This link runs from a robot's cast elbow to its wrist, with leads inside and hoses strapped outside, and sees up to 75 N m of bending and 40 N m of twist. Its datum is the mouth of the elbow's socket: 85 in bore, 12.5 deep and 94 across outside, which a rubber band 12 wide brings to 98. Under the band, 16 M4 screws enter 6 mm behind the mouth, leaning 8° with their tips toward it; a slot for a 4 mm dowel, 4 mm behind the mouth, lies midway between two of them. At the other end, 254 mm from the datum, it takes a sleeve 73.9 across and 25 long, which is bonded in up to its 80 mm collar and clocked by two 4 mm radial pins, 12.5 mm from the collar and at 135° and 225° from the elbow's dowel. The yearly need is 600, for indoor use with frequent wiping.

The two ends ask for different things, so one gets a spigot and the other a bore. The spigot is 84.95 across and 12 long, with a 73 bore; its 6 mm wall is tapped right through for the M4 screws.

From a 98 shoulder, flush with the elbow, the outside tapers in a long curve to 80 over 66 mm. The 73 bore runs straight through.

The wrist end is bored to 74 for 25.5 mm, which leaves a 0.05 glue line round the sleeve and a 3 mm wall. The bond has little to do in twist: 40 N m at a 37 mm radius is 1,080 N over 5,800 mm², or 0.19 MPa. The pin holes are reamed with 0.02 of play, so the pins hold the angle while the glue sets.

In 6061-T6, 75 N m gives under 6 MPa even where the wall is 3. Turning from thick tube needs no die at this volume; the surface is left bare, as 6061 stands wiping.

CAD program (CadQuery, mm):

```python
"""Forearm tube."""

from math import cos, radians, sin
import cadquery as cq

FOREARM = 392
SLIP = 0.05  # play of a spigot in its socket
DOWEL_GRIP = DOWEL_PLAY = 0.02  # of a dowel in the piece that holds it, and in the one that it locates
LEAD_IN = 0.5
MEDIUM = dict(d=98, seat=94, width=12, socket=85, spigot_bore=73, screw=4, screws=16, dowel=4, dowel_depth=3)
SCREW_LEAN = 8
CLOCK_Z = 4
PORT_X = 60
TUBE_D = 80
TUBE_BORE = 73
FORE_FLARE = 66
SLEEVE_D = 74
SLEEVE_LAP = 25
SLEEVE_COLLAR = 2
SLEEVE_PIN = 4
SLEEVE_PIN_ANGLES = (135, 225)
FLARE_LAND = 2
BEND_REACH = 76
FORE_LENGTH = FOREARM - BEND_REACH - PORT_X - SLEEVE_COLLAR

c = MEDIUM
spigot = (c["socket"] - SLIP) / 2
floor = FORE_LENGTH - SLEEVE_LAP - 0.5

# A spigot, its shoulder at z = 0, a hollow flare, and the tube up to its sleeve socket
part = (
    cq.Workplane("XZ")
    .moveTo(TUBE_D / 2, FORE_LENGTH)
    .lineTo(TUBE_D / 2, FORE_FLARE)
    .tangentArcPoint((c["d"] / 2, FLARE_LAND), relative=False)
    .lineTo(c["d"] / 2, 0)
    .lineTo(spigot, 0)
    .lineTo(spigot, LEAD_IN - c["width"])
    .lineTo(spigot - LEAD_IN, -c["width"])
    .lineTo(c["spigot_bore"] / 2, -c["width"])
    .lineTo(TUBE_BORE / 2, floor)
    .lineTo(SLEEVE_D / 2, floor)
    .lineTo(SLEEVE_D / 2, FORE_LENGTH - LEAD_IN)
    .lineTo(SLEEVE_D / 2 + LEAD_IN, FORE_LENGTH)
    .close()
    .revolve(360, (0, 0), (0, 1))
)

# Leaning coupling screws
lean = radians(SCREW_LEAN)
wall = (c["socket"] - c["spigot_bore"]) / 2 + 0.5
screw = (
    cq.Workplane(cq.Plane(origin=(c["seat"] / 2, 0, -c["width"] / 2), xDir=(0, 1, 0), normal=(cos(lean), 0, -sin(lean))))
    .workplane(offset=-((c["seat"] - c["socket"]) / 2 - 0.2))
    .circle(c["screw"] / 2)
    .extrude(-wall)
)
for k in range(c["screws"]):
    part = part.cut(screw.rotate((0, 0, 0), (0, 0, 1), (k + 0.5) * 360 / c["screws"]))

# Clocking dowel
dowel = (
    cq.Workplane("YZ", origin=(c["socket"] / 2, 0, -CLOCK_Z))
    .circle((c["dowel"] - DOWEL_GRIP) / 2)
    .extrude(-c["dowel_depth"])
)
part = part.cut(dowel)

# Sleeve pins
pin = (
    cq.Workplane("YZ", origin=(0, 0, FORE_LENGTH - SLEEVE_LAP / 2))
    .circle((SLEEVE_PIN + DOWEL_PLAY) / 2)
    .extrude(TUBE_D / 2 + 1)
)
for angle in SLEEVE_PIN_ANGLES:
    part = part.cut(pin.rotate((0, 0, 0), (0, 0, 1), angle))

result = part
```
